A robot's battery box, 270 mm wide and 198 mm long outside, needs a cover that keeps drips out (IP42) and by which the whole box is carried. Taken from the box's middle and underside, the walls end 86.8 mm up, under a foam gasket that should be squeezed to 2 mm. The front and rear walls have M3 nuts at 81.5 mm height, in the middle and 104 mm to each side. The two end walls are screwed to steel angles that hang from the cover. A folding handle takes four M5 screws on an 84 × 16 mm pattern, centred 24 mm behind the middle. The full box weighs about 6 kg; allow twice that for a jerk. One goes on each of 100 robots a year.

A jerk puts about 120 N on the handle, which the cover passes to the walls. Mild steel sheet of 1.21 mm does this and lets the angles be welded on before painting. It is laser-cut and gets two plain folds.

The folds make lips 16 mm deep over the front and rear walls. They stiffen the long edges, take six screws, and lead drips down outside. Shared evenly, 120 N is 20 N a screw; if the two in the middle, nearest the handle, took it all, they would carry 60 N each, which is still little for M3. Each lip stands 0.5 mm off its wall, for the paint and the scatter of the bends.

The ends have no lips, so no corners need closing. There the top simply overhangs the walls by 1.5 mm. A hanging drop is wider than that and can reach the joint, where the squeezed gasket keeps it out.

With the gasket at 2 mm the top face lies at 90 mm. Lip holes are 3.8 mm for M3 and handle holes 5.4 mm for M5.

The part in build123d (millimetres):

```python
"""Power lid. Its lips lead drips down outside; at the ends the gasket under it keeps them out."""

from build123d import *

CORNERS = [(-1, -1), (1, -1), (-1, 1), (1, 1)]
SIDES = (-1, 1)
CASE_W = 270
CASE_L = 198
CASE_H = 90
CASE_T = 1.21
LIP, LIP_SCREW, LIP_SCREWS_X, LIP_SCREWS_Y, LIP_GAP = 16, 8.5, (-104, 0, 104), (-53, 53), 0.5  # the gap takes two coats of powder and the scatter of the bends
EAVES = 1.5
HANDLE_Y = 14
HANDLE_SCREWS = (84, 16)
HANDLE_SCREW_Y = 10
CENTRED_DOWN = (Align.CENTER, Align.CENTER, Align.MAX)
X, Y, Z = Vector(1, 0, 0), Vector(0, 1, 0), Vector(0, 0, 1)


def facing(point, way, across=None):
    """A place whose z axis points along way."""
    return Location(Plane(origin=point, x_dir=across, z_dir=way))


def grid(size, z=0, middle=(0, 0)):
    return [Pos(middle[0] + sx * size[0] / 2, middle[1] + sy * size[1] / 2, z) for sx, sy in CORNERS]


def bent_section(plane, t, r, *points):
    """Sketch of sheet with square bends: the points run along one face, and the metal lies to their left."""
    points = [Vector(p) for p in points]
    ways = [(b - a).normalized() for a, b in zip(points, points[1:])]
    lefts = [Z.cross(w) for w in ways]
    other = [points[0] + lefts[0] * t, *(p + (a + b) * t for p, a, b in zip(points[1:], lefts, lefts[1:])), points[-1] + lefts[-1] * t]
    with BuildSketch(plane) as section:
        Polygon(*points, *other[::-1], align=None)
        for p, q, a, b in zip(points[1:], other[1:], ways, ways[1:]):
            outside, inside = (p, q) if a.cross(b).Z > 0 else (q, p)
            fillet(section.vertices().sort_by_distance(outside)[0], r + t)
            fillet(section.vertices().sort_by_distance(inside)[0], r)
    return section.sketch


def drilled(d, depth):
    Cylinder(d / 2, depth, align=CENTRED_DOWN, mode=Mode.SUBTRACT)


def wall_places(x, z, side, out=0):
    """On the front (-1) or rear (1) wall, pointing outward."""
    return facing((x, side * (CASE_L / 2 + out), z), Y * side, X)


def lid_screw_places(end_out, side_out):
    ends = [wall_places(x, CASE_H - LIP_SCREW, s, end_out) for s in SIDES for x in LIP_SCREWS_X]
    return ends, [facing((s * (CASE_W / 2 + side_out), y, CASE_H - LIP_SCREW), X * s) for s in SIDES for y in LIP_SCREWS_Y]


y, t, low = CASE_L / 2 + CASE_T + LIP_GAP, CASE_T, CASE_H - LIP
with BuildPart() as lid:
    extrude(bent_section(Plane.YZ, t, t, (y, low), (y, CASE_H), (-y, CASE_H), (-y, low)), CASE_W / 2 + EAVES, both=True)
    with Locations(*lid_screw_places(t + LIP_GAP, 0)[0]):
        drilled(3.8, t)
    with Locations(*grid(HANDLE_SCREWS, CASE_H, (0, HANDLE_Y + HANDLE_SCREW_Y))):
        drilled(5.4, t)

result = lid.part
```
